Please draw the top of the robot's head, with the mascot's two horns. It must come off and go back without tools. Datum: centre of the seam with the body, z up, face to −y, mm.

The body below is 67.5×50 with R6 corners. Its tongue stands 3 high and measures 64.5×47 outside. The tongue has slots from the seam to 2 up: two in front at x ±24.6, 5.6 long, and one at the rear centre, 12.6 long, each 1.1 deep. The rear wall can spring 0.5. Just under the seam at the rear centre, the body's outside has a notch for the thumbnail, 12 wide, 1.2 high and 1 deep. A circuit board's top edge, y −19.5 to −17.9, lies 0.2 below the seam and must not rise. A foam pad, 2 thick, sticks to the underside at y 11.6 and presses on a battery whose top is 2 up. A metal touch button with an M3 stem stands at y −13.

Loads: 50 N down at the centre, 10 N rearward on a horn tip. Used indoors by children; 300 a year.

Opening by hand decides the edges. Two 1 mm hooks go in first at the front, with the lid tilted. A 12 mm long catch, 0.9 deep and ramped at 45° both ways, then snaps in behind and lets go again.

The lid is PLA, printed on its rim with the horns up, so that supports touch only the hidden ceiling. It is 5.4 mm high with a 2 mm top. That puts the ceiling 3.4 up and squeezes the battery's pad from 2 to 1.4 mm. Two ribs reach down to the seam and keep the circuit board in place. A 9 mm boss takes the button's clamping force.

Each horn is a rod 3.4 × 4.4 mm, standing at 41° to the lid's top and rising 10.6 mm, with a flared foot. A 10 N knock on the tip gives 10 × 12.8 / 6.5 = 20 MPa just above the flare, against about 50 MPa for PLA along its layers. The layers cross the horn aslant, and between them PLA holds only about 25 MPa; even against that the horn holds, with a quarter to spare.

The part in build123d (millimetres):

```python
"""Lid."""

import math
from build123d import *

BODY_W = 67.5
BODY_D = 50
BODY_R = 6
LID_H = 5.4
LID_T = 2
SKIRT = 1.3
HOOK, HOOK_L, HOOK_X, HOOK_H = 1, 5, 24.6, 1.6
CATCH, CATCH_L = 0.9, 12
ANTLER_W, ANTLER_X, ANTLER_H, ANTLER_ANGLE = 3.4, 12.4, 10.6, 41
ANTLER_DEPTH, ANTLER_Y = 4.4, 4
HOLD_DOWN_X = 22
BUTTON_Y = -13
BUTTON_STEM_D = 3
PANEL_T = 2
PANEL_Y = -23.7
BACKING_T = 2.2
BOARD_T = 1.6
BOARD_Y = PANEL_Y + PANEL_T + BACKING_T

with BuildPart() as lid:
    with BuildSketch():
        RectangleRounded(BODY_W, BODY_D, BODY_R)
    extrude(amount=LID_H)
    fillet(lid.edges().group_by(Axis.Z)[-1], 0.8)
    with BuildSketch():  # hollow, round the button's boss and two ribs that hold the board down
        RectangleRounded(BODY_W - 2 * SKIRT, BODY_D - 2 * SKIRT, BODY_R - SKIRT)
        with Locations((0, BUTTON_Y)):
            Circle(4.5, mode=Mode.SUBTRACT)
        with Locations(*[(side * HOLD_DOWN_X, BOARD_Y + BOARD_T) for side in (-1, 1)]):
            RectangleRounded(5, 4, 1, mode=Mode.SUBTRACT)
    extrude(amount=LID_H - LID_T, mode=Mode.SUBTRACT)
    root = BODY_D / 2 - SKIRT
    with BuildSketch(Plane.YZ.offset(-HOOK_X), Plane.YZ.offset(HOOK_X)):
        Polygon((-root, 0), (HOOK - root, HOOK), (HOOK - root, HOOK_H), (-root, HOOK_H), align=None)
    extrude(amount=HOOK_L / 2, both=True)
    with BuildSketch(Plane.YZ):  # catch, ramped at 45 both ways
        Polygon((root, 0), (root, 2 * CATCH + 0.3), (root - CATCH, CATCH + 0.3), (root - CATCH, CATCH), align=None)
    extrude(amount=CATCH_L / 2, both=True)
    with Locations((0, BUTTON_Y, LID_H)):
        Hole(BUTTON_STEM_D / 2 + 0.2)
    with BuildPart(mode=Mode.PRIVATE) as antler:  # a slanted rod with a flared foot, cut off level and blunted
        lean = math.radians(ANTLER_ANGLE)
        for rise, swell in ((0, 0.9), (0.8, 0.35), (2.2, 0), (ANTLER_H - 0.6, 0), (ANTLER_H, -0.55)):
            with BuildSketch(Plane.XY.offset(LID_H + rise)):
                with Locations((ANTLER_X + rise / math.tan(lean), ANTLER_Y)):
                    Ellipse(ANTLER_W / 2 / math.sin(lean) + swell, ANTLER_DEPTH / 2 + swell)
        loft(ruled=True)
    add([antler.part, antler.part.mirror(Plane.YZ)])

result = lid.part
```
